We need 20,000 feet a year, two for each flat-packed toy robot, and one shape should serve left and right. The leg is a box 38.5 mm wide and 40 mm deep that ends 1 mm above the table; measured from the middle of its front face, it has a 0.9 mm barb on one side at the front and on the other at the rear, both with their upper edge 35.9 mm above the table. The robot's centre of mass lies 150 mm up and 13 mm behind that face and must stay supported on a desk tilted 10° either way, and a plug pushed in above can put 37 N on one leg. A child folds the foot without glue.

Tilt sets the heel: the sole must reach 13 + 150 × tan 10° = 39.5 mm behind the leg's face. I make it flat to 43 mm, with the heel's outside at 45.

The foot is a sleeve of 1 mm card, die-cut and creased, 50 wide, 90 long and 37 high. Its top has an opening 0.1 mm larger than the leg all round, and its underside at 36 mm catches both barbs with 0.1 mm of play. The leg stands directly on the sole, so the 37 N passes to the table without loading a fold.

To close the sleeve, the sole's two hooks go into a lip on the side wall. The child skews the sleeve to slide them home, and the tucked toe and heel then keep it square and locked. The lip ends 3 mm in front of the leg, so the leg still stands flat.

The opening is symmetrical, so either leg fits.

The model, in CadQuery:

```python
"""Foot. A sleeve that is skewed to hook its sole shut, and is kept square by the tucked toe and heel; its origin lies under the middle of the shin."""

import math

import cadquery as cq

T = 1
CREASE_R = T  # inside a fold
FOLD = CREASE_R + T  # outside a fold
PLAY = 0.3  # between two sheets that slide past each other
TIGHT = 0.1  # where a lock seats
RELIEF = 3  # the narrowest waste beside a tab or prong
SMALL_HOOK = 6  # neck of the hooks, which pass their slots freely and are then slid home
HOOK_H, SLIDE, HOOK_LEAD = 5, 5, 1.5  # a hook's depth, its slide and its lead-in
LIP = 11  # from the side wall's outside to the free edge of its slotted lip
TAB_INSET = 6  # from a sheet's edge to its folded hooks
TUCK, TUCK_R = 12, 5  # depth and corners of the tuck flaps
BODY_W, BODY_D = 112, 40
LEG_GAP = 35
LEG_W = (BODY_W - LEG_GAP) / 2
FOOT_W, FOOT_H, TOE_Y, HEEL_Y = 50, 37, -45, 45
SOLE_HOOKS = (-33, -13)
X, Y, Z = cq.Vector(1, 0, 0), cq.Vector(0, 1, 0), cq.Vector(0, 0, 1)


def at_x(x):
    """Sketch plane with y, z; it extrudes toward +x."""
    return cq.Workplane("YZ", origin=(x, 0, 0))


def at_y(y):
    """Sketch plane with x, z; it extrudes toward the front."""
    return cq.Workplane("XZ", origin=(0, y, 0))


def at_z(z):
    """Sketch plane with x, y; it extrudes upward."""
    return cq.Workplane("XY", origin=(0, 0, z))


def panel(plane, u0, u1, v0, v1, thick=T):
    """A rectangular sheet between its edges."""
    return plane.moveTo((u0 + u1) / 2, (v0 + v1) / 2).rect(abs(u1 - u0), abs(v1 - v0)).extrude(thick)


def hook(plane, u, v, neck, throat):
    """A hook with its root at u, v, standing up; its nose points to the right, behind a sheet that fills its throat."""
    heel, toe, top = -neck / 2, neck / 2 + SLIDE - PLAY, throat + HOOK_H
    corners = [(heel, 0), (heel, top - HOOK_LEAD), (heel + HOOK_LEAD, top), (toe - HOOK_LEAD, top), (toe, top - HOOK_LEAD),
               (toe, throat + T), (toe - HOOK_LEAD, throat), (neck / 2, throat), (neck / 2, 0)]
    return plane.polyline([(u + a, v + b) for a, b in corners]).close().extrude(T)


def hook_slot(plane, u, v, neck, wide):
    """The slot for a hook whose nose points up the sketch; the neck seats on its end."""
    return panel(plane, u - wide / 2, u + wide / 2, v - neck / 2 - SLIDE - PLAY, v + neck / 2)


def crease(corner, length, one, other):
    """A square fold. corner: the middle of its outer edge, as if it were sharp; one, other: the ways in which the two panels leave it."""
    centre = cq.Vector(corner) + (one + other) * FOLD
    mid = math.sqrt(0.5)
    return (
        cq.Workplane(cq.Plane(origin=centre, xDir=-one, normal=one.cross(other)))
        .moveTo(CREASE_R, 0)
        .lineTo(FOLD, 0)
        .threePointArc((FOLD * mid, FOLD * mid), (0, FOLD))
        .lineTo(0, CREASE_R)
        .threePointArc((CREASE_R * mid, CREASE_R * mid), (CREASE_R, 0))
        .close()
        .extrude(length / 2, both=True)
    )


side, inner, front = FOOT_W / 2, FOOT_W / 2 - T - PLAY, TOE_Y + FOLD
rear, flap_z = HEEL_Y - FOLD, (FOLD + T, FOOT_H - FOLD - T)
lip_y, lip_z = (front, -RELIEF), T + PLAY
hook_x = side - TAB_INSET

# top, with the leg's opening
foot = panel(at_z(FOOT_H - T), -side + FOLD, side - FOLD, front, HEEL_Y).cut(
    panel(at_z(FOOT_H - T), -LEG_W / 2 - TIGHT, LEG_W / 2 + TIGHT, -TIGHT, BODY_D + TIGHT)
)

for way in (-1, 1):  # side walls
    foot = foot.union(crease((way * side, (front + HEEL_Y) / 2, FOOT_H), HEEL_Y - front, X * -way, -Z))
    wall_z = FOLD + lip_z if way > 0 else FOLD
    wall = panel(at_x(way * side), front, HEEL_Y, wall_z, FOOT_H - FOLD, -way * T)
    if way > 0:
        wall = wall.union(panel(at_x(side), lip_y[1] + RELIEF, HEEL_Y, lip_z, wall_z, -T))
    foot = foot.union(wall)
foot = foot.union(crease((-side, (front + rear - T) / 2, 0), rear - T - front, Z, X))

# sole
sole = (
    panel(at_z(0), -side + FOLD, side, front, rear - T)
    .union(panel(at_z(0), -inner + FOLD, inner - FOLD, rear - T, rear))
    .cut(panel(at_z(0), hook_x - FOLD, side, SOLE_HOOKS[0] - SMALL_HOOK / 2 - RELIEF, SOLE_HOOKS[-1] + SMALL_HOOK / 2 + SLIDE + RELIEF))
)
foot = foot.union(sole)
for y in SOLE_HOOKS:
    foot = foot.union(crease((hook_x, y, 0), SMALL_HOOK, -X, Z))
    foot = foot.union(hook(at_x(hook_x - T), y, FOLD, SMALL_HOOK, lip_z + T + TIGHT - FOLD))

# the lip that they hook into
foot = foot.union(crease((side, sum(lip_y) / 2, lip_z), lip_y[1] - lip_y[0], Z, -X))
lip = panel(at_z(lip_z), side - LIP, side - FOLD, *lip_y).edges("|Z and <X").fillet(FOLD)
for y in SOLE_HOOKS:
    lip = lip.cut(hook_slot(at_z(lip_z), hook_x - T + TIGHT, y + TIGHT, SMALL_HOOK, FOLD))
foot = foot.union(lip)

# toe
foot = foot.union(crease((0, TOE_Y, FOOT_H), 2 * (inner - FOLD), Y, -Z))
foot = foot.union(panel(at_y(TOE_Y + T), -inner + FOLD, inner - FOLD, 0, FOOT_H - FOLD))

# heel
foot = foot.union(crease((0, HEEL_Y, 0), 2 * (inner - FOLD), -Y, Z))
foot = foot.union(panel(at_y(HEEL_Y), -inner + FOLD, inner - FOLD, FOLD, FOOT_H - T - PLAY))

for way in (-1, 1):  # tuck flaps of both
    for y, into, free_end in ((TOE_Y, 1, ">Y"), (HEEL_Y, -1, "<Y")):
        foot = foot.union(crease((way * inner, y, FOOT_H / 2), flap_z[1] - flap_z[0], X * -way, Y * into))
        flap = panel(at_x(way * inner), y + into * FOLD, y + into * TUCK, *flap_z, -way * T)
        foot = foot.union(flap.edges("|X and " + free_end).fillet(TUCK_R))

result = foot
```
